To raise a crawler's camera, a steel Tr12 × 2 screw must swing a shaft through 85°. The shaft carries a hardened pinion, module 1.5 with 22 teeth. From the shaft's axis, with y along it and z up, the pinion's teeth reach from y −8 to 13, and the screw crosses above at y 0, z 26.25. The part between them slides along the screw in an aluminium channel, 52 mm long, from y −8.7 to 13.7 under a roof at z 33.85; the channel's upright corners are rounded to 3.2 mm, and its ends are the hard stops. Switches in its left wall, level with the screw, look for a magnet, 2 × 1 mm, at the part's middle. The push is 900 N in work and 3,500 N if the arms are blocked. It runs in grease inside a sealed box, and 150 are wanted a year.

Nut and rack are one piece, so the push goes from thread to teeth without a joint. Phosphor bronze slides well on the steel screw and the hardened pinion. The block is milled from bar and tapped, and the rack is cut last.

The pinion's pitch radius is 16.5 mm, so 85° needs 24.5 mm of travel. That leaves 52 − 24.5 = 27.5 mm in the channel, and the nut is 27.3 long. Six rack teeth cover the travel.

The block is 22 mm wide, with 0.2 mm of play at each side, so all but the end teeth bear over the pinion's whole width. The block's upright edges, rounded to 3.5 mm to clear the channel's corners, leave the end teeth's outer flanks about 19.5 of the pinion's 21 mm. With 900 N at the tip of a single end tooth, the root sees about 72 MPa, and roughly 280 when the arms are blocked. Thread pressure is 900 / 472 mm² = 1.9 MPa.

Height is tight: the nut's thread is 12.5 mm across its roots, so 1.6 mm remains between the tooth gaps and the thread, and 1.25 above it. A shallow pocket in the left side holds the magnet.

The part in FreeCAD (millimetres):

```python
"""Rack nut."""

import FreeCAD as App
import Part
from FreeCAD import Vector
from math import pi, radians, tan

X = Vector(1, 0, 0)
Y = Vector(0, 1, 0)
MAGNET_D = 2
MAGNET_T = 1
BOX_HALF = 52
RACK_M = 1.5
RACK_TEETH = 6
LIFT_TEETH = 22
SCREW_D = 12
SCREW_H = 26.25
NUT_L = 27.3
NUT_Y = (-8.5, 13.5)
NUT_TOP = 33.75
LIFT_R = RACK_M * LIFT_TEETH / 2


def make_rack_nut():
    """The lift screw's nut; its rack is 1 mm wider than the pinion's teeth."""
    tip, root = LIFT_R - RACK_M, LIFT_R + 1.25 * RACK_M
    gap = lambda z: (pi / 2 + 0.08) * RACK_M / 2 + (LIFT_R - z) * tan(radians(20))

    nut = Part.makeBox(NUT_L, NUT_Y[1] - NUT_Y[0], NUT_TOP - tip, Vector(-NUT_L / 2, NUT_Y[0], tip))
    upright = [e for e in nut.Edges if e.BoundBox.ZLength > 1]
    nut = nut.makeFillet(3.5, upright)

    tools = []
    for k in range(RACK_TEETH + 1):
        x = (k - RACK_TEETH / 2) * pi * RACK_M
        corners = [(x - gap(tip), tip), (x + gap(tip), tip), (x + gap(root), root), (x - gap(root), root)]
        points = [Vector(u, -BOX_HALF, v) for u, v in corners]
        face = Part.Face(Part.makePolygon(points + points[:1]))
        tools.append(face.extrude(Y * (2 * BOX_HALF)))

    tools.append(Part.makeCylinder(SCREW_D / 2, NUT_L + 2, Vector(-NUT_L / 2 - 1, 0, SCREW_H), X))
    tools.append(Part.makeCylinder((MAGNET_D + 0.1) / 2, MAGNET_T + 1, Vector(0, NUT_Y[1] - MAGNET_T, SCREW_H), Y))

    for tool in tools:
        nut = nut.cut(tool)
    return nut.removeSplitter()


result = make_rack_nut()
Part.show(result)
```
